This beam is the backbone of one track frame on a 1,200 kg field machine. Measure along from the middle of the wheel row, up from the floor, and sideways from the track's middle.

1. Five wheel hubs, tubes 60 mm across, lie crosswise 105 mm up at 0, ±275 and ±550 mm.
2. Four legs join its inner side, 30 mm from the track's middle, at ±137.5 and ±412.5 mm. Each foot is 80 mm long and 57 mm high, centred 135 mm up.
3. Posts 60 mm square stand on it at -500, -90 and 250 mm, with their feet 165 mm up.
4. Wheel rims run 45 mm to either side.
5. A sprocket turns at 650 mm along and 250 mm up. It is 24 mm thick, and its tips reach 121 mm from its axis.
6. Any one hub may take 5.9 kN.
7. One part serves left and right. 400 a year, for use in mud.

Posts, leg feet and the gap between the wheels all suit a 60 mm square tube. The feet are 57 mm high, and the tube leaves 15 mm to the wheel rims on each side. I take S235 with a 4 mm wall. An end hub at 5.9 kN stands 137.5 mm beyond the last leg, which gives 811 N m and 56 MPa in the full section.

The hubs' axes lie on the tube's lower face, so a hole saw cuts five half-round notches, 60.4 mm across. Each takes half the tube's height. The hub must therefore be welded in all round, to carry the bending across the notch.

The ends are sawn at 35 degrees, longer below: 1,194 mm at the bottom and 1,110 mm at the top. The foot leaves about 17 mm of tube beyond the last notch. The sloping end clears the sprocket's tips by 6 mm, where a square end of that length would hit them. Both ends are alike, so the beam fits either side.

Open ends would let in mud and water, the welded-in hubs would dam them up to 26 mm deep, and the tube would rust from inside. So a 3 mm plate closes each end, 51 by 61 mm with its corners rounded to 6 mm, set flush with the saw cut and welded all round. It stands 5 mm clear of the end hub. Its weld may rise 2 mm from the cut, which still leaves 5 mm to the sprocket's tips. The model shows the plate with its weld, which fills the gap to the walls.

The model, in CadQuery:

```python
"""Track beam. x runs along it and z up, from the middle of its end at -576 mm, 135 mm above the floor."""

import math
import cadquery as cq

BELT_T = 18
LUG_H = 22
WHEEL_D, WHEEL_PITCH = 130, 275
WHEEL_Z = LUG_H + BELT_T + WHEEL_D / 2
WHEEL_XS = [k * WHEEL_PITCH for k in range(-2, 3)]
HUB_D = 60
BEAM, BEAM_HALF, BEAM_MITRE = (60, 60, 4), 576, 35
END_PLATE_T = 3  # keeps mud and water out of the tube
BEAM_Z = WHEEL_Z + BEAM[1] / 2


def box_section(width, height, wall, start, length):
    """Hollow section to EN 10219, along x from start."""
    plane = cq.Workplane("YZ", origin=(start, 0, 0))
    outer = plane.rect(width, height).extrude(length).edges("|X").fillet(2 * wall)
    inner = plane.rect(width - 2 * wall, height - 2 * wall).extrude(length).edges("|X").fillet(wall)
    return outer.cut(inner)


def mitred(tube, length):
    """Cuts a tube along x off at 0 and at length, each cut leaning by the mitre angle from square, seen along y."""
    z = BEAM[1]
    run = z * math.tan(math.radians(BEAM_MITRE))
    side = (
        cq.Workplane("XZ")
        .polyline([(-run, -z), (length + run, -z), (length - run, z), (run, z)])
        .close()
        .extrude(BEAM[0], both=True)
    )
    return tube.intersect(side)


def end_plate(x, way):
    """Closes the tube flush with its sloping cut at x; way leads into the tube. It is drawn with its weld, which bites 1 mm into the walls."""
    half, lean = BEAM[1] / 2 - BEAM[2] + 1, math.radians(BEAM_MITRE)
    inside = END_PLATE_T / math.cos(lean)
    corners = [(-half, 0), (-half, inside), (half, inside), (half, 0)]
    return (
        cq.Workplane("XZ")
        .polyline([(x + way * (z * math.tan(lean) + deep), z) for z, deep in corners])
        .close()
        .extrude(half, both=True)
    )


def make_track_beam():
    tube = box_section(*BEAM, -BEAM[1], 2 * BEAM_HALF + 2 * BEAM[1])
    hubs = (
        cq.Workplane("XZ", origin=(BEAM_HALF, 0, WHEEL_Z - BEAM_Z))
        .pushPoints([(x, 0) for x in WHEEL_XS])
        .circle((HUB_D + 0.4) / 2)
        .extrude(BEAM[0], both=True)
    )
    return (
        mitred(tube, 2 * BEAM_HALF)
        .union(end_plate(0, 1))
        .union(end_plate(2 * BEAM_HALF, -1))
        .cut(hubs)
    )


result = make_track_beam()
```
